On the shaft of a small toy motor, this piece drives the first wheel of a gear train and turns the motion through a right angle.
- Motor shaft: 2.0 mm diameter, ending 9 mm from the motor's face. A boss 6.1 across stands 1.6 mm out from that face and must stay clear.
- Wheel: nylon, 24 straight teeth, module 0.5, 2.4 mm wide. Its axis crosses 8.7 mm from the shaft's, 6.95 mm from the motor's face.
- One turn of the shaft moves the wheel by one tooth.
- 12,000 rpm, greased, both directions; 2.1 mN·m at stall, with about 3 N of thrust either way.
- Fitted by hand in one push, without measuring.
- 30,000 a year.

Acetal runs well on greased nylon, and a moulded thread costs far less than a cut one. With 24 teeth to pass singly, this is a single-start worm. The 8.7 mm centres less the wheel's 6 mm pitch radius leave a pitch diameter of 5.4.

The thread is 6.35 outside and 4.15 at the root, which leaves 1.1 mm of wall round the shaft. The groove is 0.12 wider than half the lead, as the wheel's teeth are straight and meet the thread at a slight angle. The ends are chamfered to remove the feather edge where the thread runs out.

The bore is 1.96, a press fit, and blind at 6.8 deep. The worm is pushed on until the shaft meets the floor. That sets it 0.6 clear of the motor's boss and puts the wheel near the middle of its 9 mm. At 2% of strain the acetal presses on the shaft with about 28 MPa over 41 mm², so with a friction of 0.15 to 0.2 the push takes 170 to 230 N. That is too much for bare fingers: it is one stroke of a hand press, with the motor backed behind its shaft. The mould splits along the axis, one slide cores the bore, and the gate is on the free end.

The part in build123d (millimetres):

```python
"""Worm."""

from functools import cache
from math import pi, radians, tan
from build123d import *

SHAFT_GRIP = 0.04  # on the motor's shaft
LEAD_IN = 0.3
MOTOR_SHAFT = 2
MOTOR_SHAFT_LENGTH = 9
WORM_MODULE = 0.5
WORM_D = 5.4
WORM_LENGTH = 9
WORM_GAP = 2.2
WORM_BORE_DEPTH = MOTOR_SHAFT_LENGTH - WORM_GAP  # blind: the shaft's end stops the worm 0.6 short of the motor's boss
MIN_Z = (Align.CENTER, Align.CENTER, Align.MIN)


def turned(*points):
    """A solid of revolution about z through (diameter, z) points."""
    with BuildPart(mode=Mode.PRIVATE) as solid:
        with BuildSketch(Plane.XZ):
            Polygon(*[(d / 2, z) for d, z in points], align=None)
        revolve(axis=Axis.Z)
    return solid.part


@cache
def make_worm():
    """One right-hand start; its groove crosses +x at z = 0, which is the bore's open end, WORM_GAP from the motor's face; +z points away from the motor."""
    lead, flank = pi * WORM_MODULE, tan(radians(20))
    root, outside = WORM_D / 2 - 1.25 * WORM_MODULE, WORM_D / 2 + 0.95 * WORM_MODULE
    half = lambda r: lead / 4 + 0.06 + (r - WORM_D / 2) * flank
    with BuildPart() as groove:
        with BuildLine():
            path = Helix(lead, lead, WORM_D / 2)
        with BuildSketch(Plane.XZ):
            Polygon((root, -half(root)), (outside + 0.2, -half(outside + 0.2)), (outside + 0.2, half(outside + 0.2)), (root, half(root)), align=None)
        sweep(path=path, is_frenet=True)
    with BuildPart() as worm:
        Cylinder(outside, WORM_LENGTH, rotation=(0, 0, 45), align=MIN_Z)
        chamfer(worm.edges().filter_by(GeomType.CIRCLE), outside - root + 0.05)  # takes the feather edges off the thread's ends
        for k in range(-1, int(WORM_LENGTH / lead) + 2):
            with Locations((0, 0, k * lead)):
                add(groove.part, mode=Mode.SUBTRACT)
        bore = MOTOR_SHAFT - SHAFT_GRIP
        add(turned((0, 0), (bore + 2 * LEAD_IN, 0), (bore, LEAD_IN), (bore, WORM_BORE_DEPTH), (0, WORM_BORE_DEPTH)), mode=Mode.SUBTRACT)
    return worm.part


result = make_worm()
```
